The rear ball bearing of a robot's elbow motor, 25 x 37 x 7 mm, must hold the rotor in both directions against 255 N of thrust from the gear. A spring at the motor's other bearing adds a steady 80 N toward the brake. The rear bearing's outer ring sits in an aluminium shield and stands 0.15 mm proud of a face turned round it to 58 mm diameter, beyond which the shield is level with the ring; the shield has three M2.5 threads, evenly spaced on a 47 mm circle, and this piece, needed 4,000 times a year, clamps the ring there. Measured from the bearing's face, a brake disc sweeps past at 3 mm, and a 29 mm collar turns on the axis; the outer ring begins at 28.9 mm diameter.

Only the outer ring may be touched. A bore of 34 mm bears on its outermost 1.5 mm and stays 2.5 mm clear of the turning collar.

The ring stands 0.15 mm proud, so the screws pull the plate onto the bearing before it can settle on the shield. A thickness of 2 mm leaves 1 mm to the brake disc. Raised heads would use that up, so the three 2.9 mm holes are countersunk at 90° to 5.6 mm.

Thrust and spring, 335 N together, put 112 N on each screw, so I allow a clamping force of 500 N each. It acts 5.75 mm from the middle of the contact with the ring. The plate is free outside the screws, so it dishes, and the bending runs round it: 3 × 500 × 5.75 / 2π = 1373 N mm. At a screw, 5.4 mm of its 11 mm width is left beside the countersink, and that is 1373 / (5.4 × 2² / 6) = 381 MPa. DC01 can yield from 140 MPa, so the plate may take a slight set, until its rim rests on the shield 0.15 mm down. Even while it yields, it presses on the ring with 140 × 5.4 × 2² / 4 × 2π / 5.75 = 826 N, over twice the 335 N, so plain DC01 sheet will do.

A flat ring at 4,000 a year suits blanking. A compound die cuts bore and 56 mm outline in one stroke, which keeps them concentric. Zinc plating follows the countersinking.

The part in CadQuery (millimetres):

```python
"""Medium bearing retainer."""

import cadquery as cq

RETAINER_T = 2
RETAINER_SCREW = (2.5, 6)
RETAINER_SCREWS = 3
CLEAR = {2.5: 2.9, 3: 3.4, 4: 4.5, 5: 5.5, 6: 6.6, 8: 9}
COUNTERSUNK = 2.24  # ISO 10642 head over thread

bearing = (25, 37, 7)  # bore, outside, width
shaft_d, bearing_d, bearing_w = bearing
ledge_d = bearing_d - 3  # bears on one ring of a bearing only
retainer_pcd, retainer_d = bearing_d + 10, bearing_d + 19

thread = RETAINER_SCREW[0]
result = (
    cq.Workplane("XY")
    .circle(retainer_d / 2)
    .circle(ledge_d / 2)
    .extrude(RETAINER_T)
    .faces(">Z")
    .workplane(origin=(0, 0, RETAINER_T))
    .polarArray(retainer_pcd / 2, 0, 360, RETAINER_SCREWS)
    .cskHole(CLEAR[thread], COUNTERSUNK * thread, 90)
)
```
